- Drives one rotor's gear from a small electric motor, 6:1 down.
- Datum: underside of the plate that carries the motor, z = 0, with the motor shaft pointing down.
- Motor shaft: 1.5 mm, knurled, ending at z = -3.4.
- Mating gear: acetal, 66 teeth, module 0.4, 20° pressure angle, profile shift -0.35, 26.92 mm across its tips. Its teeth run from z = -3.2 to -0.6, and its axis is 15.4 mm away.
- The motor is lifted out with this part on it, through a 5.7 mm hole in the plate.
- 36,000 rpm, up to 3.6 mN·m, dry. Damp air can widen the centres by 0.1 mm.
- 360,000 a year.

A ratio of 6:1 against 66 teeth gives 11, and (66 + 11) × 0.4 / 2 is the 15.4 mm between the axes. Eleven teeth would be undercut, so I shift the profile by +0.35, close to the (17 - 11) / 17 that avoids it. That also matches the gear's -0.35.

The tips then measure 5.48 mm across and pass the 5.7 mm hole. The teeth keep their full height, so they still engage when the centres widen.

The tooth force is only 3.6 N·mm / 2.2 mm = 1.6 N. Speed and dry running matter more, and brass runs well on acetal. It is also easy to turn, drill and hob from bar.

At 3.2 mm long it overlaps the gear's teeth at both ends. The 1.45 mm bore presses onto the knurl with 0.05 mm of interference and leaves 1.1 mm of metal under the tooth roots.

The part in CadQuery (millimetres):

```python
"""Pinion. Its lower end is z = 0 here, flush with the motor shaft's end, at z = -3.4 from the plate's underside."""

import math
import cadquery as cq

MODULE = 0.4
PINION_TEETH = 11
TOOTH_SHIFT = 0.35
PINION_BACKLASH = 0.04
MOTOR_SHAFT = 1.5
PINION_L, PINION_BORE = 3.2, MOTOR_SHAFT - 0.05


def tan(angle):
    return math.tan(math.radians(angle))


def polar(radius, angle):
    return radius * math.cos(math.radians(angle)), radius * math.sin(math.radians(angle))


def gear_outline(teeth, shift, backlash):
    """Involute teeth, 20 degrees, the first on +x. Each flank is drawn as one arc, close to the true curve that the hob cuts."""
    pitch = MODULE * teeth / 2
    base, tip, root = pitch * math.cos(math.radians(20)), pitch + MODULE * (1 + shift), pitch - MODULE * (1.25 - shift)
    involute = lambda r: (a := math.acos(min(base / r, 1))) and math.tan(a) - a
    thick = MODULE * (math.pi / 2 + 2 * shift * tan(20)) - backlash
    half = lambda r: math.degrees(thick / 2 / pitch + involute(pitch) - involute(r))
    flank = (root, (max(root, base) + tip) / 2, tip)
    outline = cq.Workplane("XY")
    for k in range(teeth):
        up, down = ([polar(r, 360 * k / teeth + s * half(r)) for r in flank] for s in (-1, 1))
        outline = outline.lineTo(*up[0]) if k else outline.moveTo(*up[0])
        outline = outline.threePointArc(up[1], up[2]).lineTo(*down[2]).threePointArc(down[1], down[0])
    return outline.close()


pinion = (
    gear_outline(PINION_TEETH, TOOTH_SHIFT, PINION_BACKLASH)
    .extrude(PINION_L)
    .faces(">Z")
    .workplane(origin=(0, 0, PINION_L))
    .hole(PINION_BORE)
)

result = pinion
```
